- Sits under a screw head on a shower door's wall channel and holds a snap-on cap that hides the screw.
- Seat: flat aluminium, 1.2 mm thick.
- One cup must suit two pan-head tapping screws: 4 mm, with a head 7.6 mm across and 3.3 mm high, and ST3.5, with a smaller head. The screw goes in after the cup.
- The cap has a 13 mm head, which should overhang the cup for a fingernail. Its slit legs reach 5 mm down. They are 7.9 mm across at the neck and 8.8 mm at the barbs, which catch 3.4 mm below the cup's rim.
- The cap comes off and goes back by hand.
- Wet, soapy, up to 60 °C.
- Sixteen per door: 320,000 a year.

At 320,000 a year this is a moulding, in nylon (PA6), which stands being squeezed under a screw head. The height adds up from the seat: 1.8 mm of floor, 3.3 mm of head and 5 mm of cap legs make 10.1 mm, so the cup is 10.5 mm high. It is 11.5 mm across at the rim, and the 13 mm cap overhangs it by 0.75 mm all round.

Three lips, each 3 mm wide and 3.4 mm high, narrow the 9 mm bore to 8 mm. The 7.6 mm screw head still passes, while the 8.8 mm barbs snap in underneath. Such undercuts would normally trap the core. Here a slot through the floor below each lip lets blades in the tool form its underside, so no side slides are needed. Walls and bore have slight draft.

The model, in OpenSCAD:

```openscad
// Screw cup.

$fn = 96;

LONG_CLEAR = 4.5;
CUP_D = 11.5;
CUP_H = 10.5;
CUP_BORE = 9;
CUP_FLOOR = 1.8;
// the lips that hold the cap's barbs
CUP_LIPS = 3;
CUP_MOUTH = 8;
CUP_SLOT = 7;
LIP_W = 3;
LIP_H = 3.4;

eps = 0.01;

// The room under each lip, open through the floor.
module cup_slots() {
    height = CUP_H - LIP_H;
    intersection() {
        for (i = [0 : CUP_LIPS - 1])
            rotate([0, 0, i * 360 / CUP_LIPS])
                translate([CUP_SLOT / 2 + CUP_D / 2, 0, 0])
                    cube([CUP_D, LIP_W, 2 * CUP_H], center = true);
        rotate_extrude()
            polygon([
                [0, -eps],
                [CUP_BORE / 2 + 0.1, -eps],
                [CUP_BORE / 2, height],
                [0, height]
            ]);
    }
}

module cup() {
    rotate_extrude()
        polygon([
            [LONG_CLEAR / 2, 0],
            [CUP_D / 2 - 0.1, 0],
            [CUP_D / 2, CUP_H],
            [CUP_BORE / 2, CUP_H],
            [CUP_BORE / 2 - 0.1, CUP_FLOOR],
            [LONG_CLEAR / 2, CUP_FLOOR]
        ]);
}

module lips() {
    for (i = [0 : CUP_LIPS - 1])
        rotate([0, 0, i * 360 / CUP_LIPS])
            translate([CUP_MOUTH / 2, -LIP_W / 2, CUP_H - LIP_H])
                cube([1, LIP_W, LIP_H]);
}

difference() {
    union() {
        cup();
        lips();
    }
    cup_slots();
}
```
